This sleeve takes the torque of a worm wheel to a 17 mm through shaft that swings a robot's track units. Datum: the wheel's middle plane, z toward the output side.

Along it sit:
- a magnetic encoder ring, bore 20, z -23 to -19;
- a ball bearing 20 x 32 x 7, z -17 to -10, held by a DIN 471 circlip on its outer side;
- a loose collar, bore 20, z -10 to -7, which shuts the clutch ring in and reaches into the wheel's bore with a 24.94 mm land;
- a slip clutch ring, 23 x 25 x 14, centred on the datum, inside the wheel's 25 mm bore, which ends at z 9;
- a ball bearing 25 x 37 x 7, z 10 to 17;
- a lip seal for a 28 mm land, z 18.5 to 22.5.

The housing ends at z 23. Beyond it, at z 28, a 6 mm coiled pin goes through sleeve and shaft.

The clutch slips at 60 N m, and the wheel must stay centred while it does. Greased inside; 80 a year.

All the seats share one axis, so the hub is turned from 303 bar and its bore reamed to 17.03 mm, a close sliding fit on the shaft. Stainless suits the seal's land, and 303 cuts easily.

The diameters step up from the encoder's end: 20, 23, 25 and 28 mm, so each part goes on over the smaller ones. Beside the clutch's bed a narrow land of 24.94 mm runs in the wheel's bore. It centres this end of the wheel while the clutch slips; the collar's land centres the other.

Torque enters at the bed and leaves at the pin. The thinnest section between them is the bed itself, 23 over 17 mm: 60,000 / 1,671 = 36 MPa of shear. The tail behind it is only 1.5 mm thick, less at the circlip's groove, but carries no torque.

The pin sees 60,000 / 17 = 3.5 kN at each shear plane. The hub runs on to z 34, so 3 mm of metal stands beyond the pin's hole.

The part in CadQuery (millimetres):

```python
"""Flipper hub."""

import cadquery as cq

CROSS_D = 17
FRONT_BEARING = (25, 37, 7)
BACK_BEARING = (20, 32, 7)
WHEEL_HALF = 9
CLUTCH_RING = (23, 25, 14)
HUB_Z = 10
BEARING_Z = 17
CAP_Z = -19
JOINT_SEAL = (28, 35, 4)
OUTPUT_Z = 34
ENCODER_T = 4
CROSS_PIN_Z = 28


def half_section(*corners):
    """The outline of a turned piece from corners (r, z) or (r, z, chamfer)."""
    points = []
    for k, corner in enumerate(corners):
        here = cq.Vector(*corner[:2])
        if len(corner) == 2:
            points.append(here)
        else:
            for other in (corners[k - 1], corners[(k + 1) % len(corners)]):
                points.append(here + (cq.Vector(*other[:2]) - here).normalized() * corner[2])
    return cq.Workplane("XZ").polyline(points).close()


def shaft_tail(bore, shoulder):
    """The back journal with its DIN 471 groove and the encoder's seat."""
    r, end = BACK_BEARING[0] / 2, CAP_Z - ENCODER_T
    return (bore / 2, end, 0.4), (r, end, 0.4), (r, -BEARING_Z - 1.3), (r - 0.5, -BEARING_Z - 1.3), (r - 0.5, -BEARING_Z), (r, -BEARING_Z), (r, shoulder)


r, land, bore, bed, h = FRONT_BEARING[0] / 2, JOINT_SEAL[0] / 2, CROSS_D + 0.03, CLUTCH_RING[0] / 2, CLUTCH_RING[2] / 2
hub = half_section(
    *shaft_tail(bore, -h), (bed, -h, 0.4), (bed, h + 0.2), (r - 0.03, h + 0.2, 0.3), (r - 0.03, WHEEL_HALF), (r, HUB_Z), (r, BEARING_Z),
    (land, BEARING_Z, 0.3), (land, OUTPUT_Z, 0.5), (bore / 2, OUTPUT_Z, 0.5)
).revolve(360, (0, 0, 0), (0, 1, 0))
cross_pin = cq.Workplane("YZ", origin=(0, 0, CROSS_PIN_Z)).circle(6 / 2).extrude(land + 1, both=True)

result = hub.cut(cross_pin)
```
